In a motor-driven column lift, a hexagon shaft rises and sinks by 250 mm with the column while it is being turned. The sleeve that drives it stays at one height. Heights are from the top of the steel plate below it.

- Shaft: 13 mm across flats, passing right through, except at the top of its travel, where its lower end stands 4 mm above the plate. The plate has a 17 mm hole for it.
- Gear: sits from 7 to 23 mm, bore 23.98 mm, keyway for a 4 x 4 x 12 mm key. It is fitted from below.
- Bronze bush: bore 24 mm, from 33 to 63 mm. It is the only radial bearing.
- Plate and bush must also hold the sleeve in height.
- 70 rpm both ways, 9 N m rated, 16 N m peak.
- Greased, in a closed case. 200 a year.

One sleeve has to carry the gear, run in the bush and let the shaft slide. I turn it from C45, grind both seats and cut the hexagon through its whole length.

The hexagon is 13.1 mm across flats, so the shaft slides with 0.1 mm of play. At 63 mm it is nearly five times as long as it is wide, which spreads the torque along the flats and keeps the shaft from tilting.

The lower seat is 24 mm, a press fit in the gear. The upper journal is 23.94 mm and runs in the bush with 0.06 mm of play. Between them a 30 mm collar stops the gear and bears on the bush's end. From the sleeve's foot to the collar's top is 32.8 mm, in a space of 33 mm, so plate and bush hold it without another ring.

Beside the collar, each seat has a groove 1.5 mm wide and 0.3 mm deep, where the grinding wheel runs out. A wheel can't leave a sharp corner: a radius of 0.5 mm there would hold the gear 0.5 mm and the bush 0.33 mm off the collar's faces, and the end play is only 0.2 mm. The lower groove stops 0.5 mm short of the keyseat; at 2 mm wide it would touch the keyseat's end.

The keyseat is 2.4 mm deep and leaves at least 2 mm over the hexagon.

The model, in CadQuery:

```python
"""Spline nut. z = 0 is the gear's underside, 7 mm above the top of the plate."""

import math

import cadquery as cq

PLAY = 0.06  # running fits, off the shaft
SPLINE_FLATS = 13


def key_place(d, wide, z):
    """The floor of a DIN 6885 keyseat, on the +x side of a shaft."""
    return cq.Plane(origin=(d / 2 - 0.6 * wide, 0, z), xDir=(0, 0, 1), normal=(1, 0, 0))


lead = 0.5
body_r = 24 / 2
collar_r = 30 / 2
fit_r = (24 - PLAY) / 2
groove_wide, groove_deep = 1.5, 0.3  # beside the collar, where the grinding wheel runs out

nut = (
    cq.Workplane("XZ")
    .polyline([
        (0, -6.9),
        (body_r - lead, -6.9),
        (body_r, -6.9 + lead),
        (body_r, 16 - groove_wide),
        (body_r - groove_deep, 16 - groove_wide),
        (body_r - groove_deep, 16),
        (collar_r, 16),
        (collar_r, 25.9),
        (fit_r - groove_deep, 25.9),
        (fit_r - groove_deep, 25.9 + groove_wide),
        (fit_r, 25.9 + groove_wide),
        (fit_r, 56 - lead),
        (fit_r - lead, 56),
        (0, 56),
    ])
    .close()
    .revolve(360, (0, 0), (0, 1))
)

keyseat = cq.Workplane(key_place(24, 4, 8)).slot2D(12, 4).extrude(4)
hexagon = (
    cq.Workplane("XY", origin=(0, 0, -7))
    .polygon(6, (SPLINE_FLATS + 0.1) / math.cos(math.pi / 6))
    .extrude(56 + 7)
)

result = nut.cut(keyseat).cut(hexagon)
```
